A glazed service door must cut the drives when it opens, and this piece holds the microswitch that senses it. It fixes to the rear face of a welded steel lintel, 25 mm high. Take the lintel's lower rear edge as the datum.

The shut door's rear face is 5 mm in front of the datum. The switch lies flat on a vertical face square to the door. Its two M2 holes are 9.5 mm apart, one above the other, with their middle 22 mm below the datum. Its case is 19.8 mm high, centred on the holes. The lever switches when the door is 8.7 mm in front of the holes. Frame and door are welded, so allow 1 mm of setting either way. The lever pushes with a few newtons at most. Indoor use; 100 a year.

The force is tiny, so stiffness against knocks and a sound weld decide the thickness: 2 mm DC01, laser-cut flat and welded edge-on to the lintel over 21 mm of its height. It is coated with the frame.

With the door 5 mm in front of the datum and the lever at 8.7 mm, the switch holes belong 3.7 mm behind it. They are slots 2.4 mm wide with 2 mm of travel, which gives the 1 mm of setting each way.

Below the lintel the lug steps 2 mm forward. Without the step only 1.5 mm of metal would remain in front of the slots; with it there is 3.5 mm. The front edge still stays 3 mm clear of the shut door. The lug ends 35 mm below the lintel, just past the switch's case.

The model, in build123d:

```python
"""Door switch lug: x across, y back from the door, z up.

The origin is on the lintel's upper rear edge, 25 mm above the brief's datum.
The table of switches is the whole machine's, and this lug uses only "door"; the sizes of bridge, carriage and lid place the others.
"""

import math
from build123d import *

X, Y, Z = Vector(1, 0, 0), Vector(0, 1, 0), Vector(0, 0, 1)
SIDES = (-1, 1)  # left and right, or front and rear
CLEAR = {2: 2.4, 3: 3.4, 4: 4.5, 5: 5.5, 6: 6.6, 8: 9, 2.9: 3.4, 3.5: 4, 4.2: 4.8}  # clearance hole for each screw
TUBE = 25
DEPTH = 703
REAR_POST = 50  # deep enough for a cable duct behind the mirror
BACK = DEPTH - REAR_POST
LINTEL_Z = 1570
LIGHT = 0.6
DOOR_T = 20
FREEZER_X = (-255, 425)
LID_AXIS = (620, 841)
LID_OPEN = 90
LID_OVER = 5
LID_X = (FREEZER_X[0] - LID_OVER, FREEZER_X[1] + LID_OVER)
ARM_T = 5
TAIL_ANGLE = 48
TAIL_W = 10
TAIL_SWITCH = 34
BRACKET_T = 3
LID_FLOAT = 1
LID_PINION_W = 6
LIMITER_FLANGE = 9
BUSH_BORE, BUSH_D, BUSH_L, BUSH_FLANGE, BUSH_FLANGE_T = BUSH = 8, 12, 8, 16, 2  # sintered bush 8 x 12 x 8, sold 0.04 over its reamed seat and drawn to size
SWITCH, SWITCH_HOLES, SWITCH_HINGE = (19.8, 10.2, 6.4), 9.5, (-8.6, 7.6)  # subminiature lever switch 20 x 10
SWITCH_PRESSED = 8.7
SWITCH_SET = 1  # each switch is set in slots, this far either way
ROLLER_AT = (14.5, 3.3)
ROLLER_DWELL = 2.5
STRIKER_LEFT = 32  # from a roller to its striker's foot, with the buffers touching
PARK = (-374, 502)
Y_ENDS = (122, 508)  # parked, the bridge has run out on its rear switch
PLATE_T = 2
ROD_Z = 1632
CAR_HALF, CAR_IN, ROD_BUFFER = 64, 62, (30, 4)  # half length; the plates' inner faces
END_X = -PARK[0] + CAR_HALF + ROD_BUFFER[1]
Y_SWITCH_Z = 100
CAR_FLOOR_T = 1.5
PULLEY_Z = 62
PULLEY_PLATE_Y = 6
ARM_W = 10
X_SWITCH_Z, SLACK_SWITCH_X = 79, -37
GUIDE_BRACKET = (-10, -54)


def facing(at, way, across=None):
    """A place at a point, with its z along way and its x along across."""
    return Plane(at, x_dir=across, z_dir=way).location


def within(place, spots):
    """The spots as seen from the piece that stands at place."""
    return [place.inverse() * spot for spot in spots]


def polar(radius, degrees):
    return Vector(radius * math.cos(math.radians(degrees)), radius * math.sin(math.radians(degrees)))


def rounded_line(points, closed=False):
    """Lines through (a, b) points, with an arc at each point that has a radius as its third value."""
    spots, runs = [Vector(*p[:2]) for p in points], []
    for k, (spot, point) in enumerate(zip(spots, points)):
        if len(point) < 3:
            runs.append([spot])
            continue
        back, on = (spots[k - 1] - spot).normalized(), (spots[(k + 1) % len(spots)] - spot).normalized()
        half = math.radians(back.get_angle(on)) / 2
        reach, sag = point[2] / math.tan(half), point[2] / math.sin(half) - point[2]
        runs.append([spot + back * reach, spot + (back + on).normalized() * sag, spot + on * reach])
    edges = []
    for k, run in enumerate(runs):
        if len(run) == 3:
            edges.append(Edge.make_three_point_arc(*run))
        following = runs[(k + 1) % len(runs)][0]
        if (closed or k + 1 < len(runs)) and (following - run[-1]).length > 1e-6:
            edges.append(Edge.make_line(run[-1], following))
    return edges


def outline(points, plane=Plane.XY):
    """A sketch inside the points."""
    with BuildSketch(plane) as sketch:
        make_face(rounded_line(points, closed=True))
    return sketch.sketch


LID_GAP = LIMITER_FLANGE + (LID_PINION_W - ARM_T) / 2  # from the left bracket to the sector
BRACKET_X = (LID_X[0] - ARM_T - LID_GAP, LID_X[1] + ARM_T + LID_FLOAT + BUSH_FLANGE_T)  # the lid brackets' inner faces


def behind(radius, degrees):
    """From the lid's axis, turned down from straight back."""
    return Vector(0, *tuple(polar(radius, -degrees))[:2])


BRIDGE = Pos(0, PARK[1], ROD_Z)
CARRIAGE = Pos(*PARK, ROD_Z)


def switch_place(at, out, press):
    """A switch that lies on a plate whose face looks out, with its lever toward press."""
    return facing(at, out, press.cross(out))


def lid_switch(angle, side):
    across = behind(1, angle + 90) * side
    return switch_place(Vector(BRACKET_X[1], *LID_AXIS) + behind(TAIL_SWITCH, angle) + across * (TAIL_W / 2 + SWITCH_PRESSED), -X, -across)


DOOR_LUG_X = -460
ROLLER = Vector(*SWITCH_HINGE) + Vector(*ROLLER_AT).rotate(Axis.Z, ROLLER_DWELL)  # on its striker, from the middle of the switch's holes
SWITCH_BACK = STRIKER_LEFT - ROLLER.X
SWITCHES = {  # place, the body that carries it, what presses it, and whether it is pressed as drawn
    "front": (BRIDGE * switch_place((-END_X - PLATE_T, TUBE + LIGHT - Y_ENDS[0] + SWITCH_BACK, Y_SWITCH_Z), -X, Z), "bridge", "Striker-1", False),
    "rear": (BRIDGE * switch_place((-END_X - PLATE_T, BACK - Y_ENDS[1] - SWITCH_BACK, Y_SWITCH_Z), -X, Z), "bridge", "Striker-2", True),
    "home": (CARRIAGE * switch_place((-END_X - PARK[0] + SWITCH_BACK, CAR_IN, X_SWITCH_Z), -Y, Z), "carriage", "Striker-3", True),
    "far": (CARRIAGE * switch_place((END_X + PARK[0] - SWITCH_BACK, CAR_IN, X_SWITCH_Z), -Y, Z), "carriage", "Striker-4", False),
    "top": (CARRIAGE * switch_place((GUIDE_BRACKET[0], 0, GUIDE_BRACKET[1] - SWITCH_PRESSED), -X, Z), "carriage", "Guide tube-1", False),
    "slack": (CARRIAGE * switch_place((SLACK_SWITCH_X, PULLEY_PLATE_Y, PULLEY_Z + ARM_W / 2 + SWITCH_PRESSED), -Y, -Z), "carriage", "Slack arm-1", True),
    "shut": (lid_switch(TAIL_ANGLE, -1), "cabinet", "Lid arm-1", True),
    "open": (lid_switch(TAIL_ANGLE + LID_OPEN, 1), "cabinet", "Lid arm-1", False),
    "door": (switch_place((DOOR_LUG_X, DOOR_T + SWITCH_PRESSED, LINTEL_Z - 47), X, -Y), "cabinet", "Upper lock stile-1", True),
}
SWITCH_SCREWS = {name: [place * Pos(side * SWITCH_HOLES / 2, 0, SWITCH[2]) for side in SIDES] for name, (place, *_) in SWITCHES.items()}
SWITCH_WALL = {"top": CAR_FLOOR_T, "shut": BRACKET_T, "open": BRACKET_T}  # the others lie on plates
SWITCH_NUTS = {name: [place * facing((0, 0, -SWITCH[2] - SWITCH_WALL.get(name, PLATE_T)), -Z) for place in places] for name, places in SWITCH_SCREWS.items()}


def switch_slots(place, *names):
    """The slots in which these switches are set, as seen from the piece that stands at place."""
    with BuildPart() as slots:
        with BuildSketch(*[Plane(spot) for name in names for spot in within(place, SWITCH_NUTS[name])]):
            SlotCenterToCenter(2 * SWITCH_SET, CLEAR[2], rotation=90)
        extrude(amount=-BRACKET_T)
    return slots.part


place = Pos(DOOR_LUG_X - PLATE_T, TUBE, LINTEL_Z)
with BuildPart() as lug:
    extrude(outline([(0, -4), (0, -30), (-2, -34), (-2, -60), (12, -60), (12, -4)], Plane.YZ), PLATE_T)
    add(switch_slots(place, "door"), mode=Mode.SUBTRACT)

result = lug.part
```
